An underwater vehicle that works at 100 m needs at least 40 N of extra lift, high in its flooded hull, from eight equal blocks, four to a side: 48 a year. Measure outward from the centre line and up from the frame's top face. A housing, 95 mm in radius, must lift straight up past the blocks. Thruster cables run lengthwise from 141 mm outward, up to 50 mm above the frame. Further out, a thruster's bracket rises 53 mm above the frame, and the flange of the duct over that thruster comes in to 202 mm. The hull's skin is about 195 mm up at 97 mm out, and falls to about 120 mm up at 200 mm out. Lengthwise, each block has 51 mm. The frame has one hole for an M6 screw for each block, 116 mm out, reached from below. The block's own lift is its main load.

Lift comes from volume that withstands 10 bar, so I use closed-cell PVC pressure foam and fill the section that the neighbours leave. One outline, routed from 50 mm plate, serves both sides when turned over.

The inner face stands 97 mm out, 2 mm clear of the housing's path. Up to 57 mm above the frame the block is only a leg, 42 mm wide, which ends 2 mm short of the cables. Above them it spreads to 199 mm out, and its top steps down in flats under the skin.

The section is about 13,160 mm², so a block has 0.65 litres after its holes. With foam near 190 kg/m³ it lifts about 0.65 x 0.83 x 9.81 = 5.3 N, and eight give about 42 N.

Foam holds no thread. The M6 screw enters a barrel nut in a cross hole, 16 mm above the foot, which spreads the pull over the nut's length.

CAD program (CadQuery, mm):

```python
"""Foam block. It fills the dome beside the housing, and stands on a leg that leaves the thrusters' cables their way.

x runs outward from the vehicle's centre line, y up and z lengthwise. The frame's top face lies at y = 115 (DECK_Z), not at 0."""

import cadquery as cq

PLATE_Z = 103
PLATE_T = 12
DECK_Z = PLATE_Z + PLATE_T
BARREL, BARREL_IN = (10, 20), 16  # barrel nuts, and how far they lie within their piece
FOAM_T = 50
FOAM_SCREW_X = 116
FOAM_X = 97
FOAM_EDGE = [(FOAM_X, DECK_Z), (139, DECK_Z), (139, 172), (199, 172), (199, 232), (184, 258), (150, 280), (120, 295), (FOAM_X, 302)]
CLEAR = {3: 3.4, 4: 4.5, 5: 5.5, 6: 6.6, 8: 9}


def barrel_seats(body, xs, y, thickness):
    """Screw holes in a plate's edge, each crossed by the hole of its barrel nut."""
    return (
        body.copyWorkplane(cq.Workplane("XZ", origin=(0, y, thickness / 2)))
        .pushPoints([(x, 0) for x in xs])
        .hole(CLEAR[6], BARREL_IN + 11)
        .copyWorkplane(cq.Workplane("XY", origin=(0, 0, thickness)))
        .pushPoints([(x, y + BARREL_IN) for x in xs])
        .hole(BARREL[0] + 0.2, thickness)
    )


foam = (
    cq.Workplane("XY")
    .polyline(FOAM_EDGE)
    .close()
    .extrude(FOAM_T)
    .edges("|Z and (not <X) and (not <Y)")
    .fillet(7)
)
foam = barrel_seats(foam, (FOAM_SCREW_X,), DECK_Z, FOAM_T)

result = foam
```
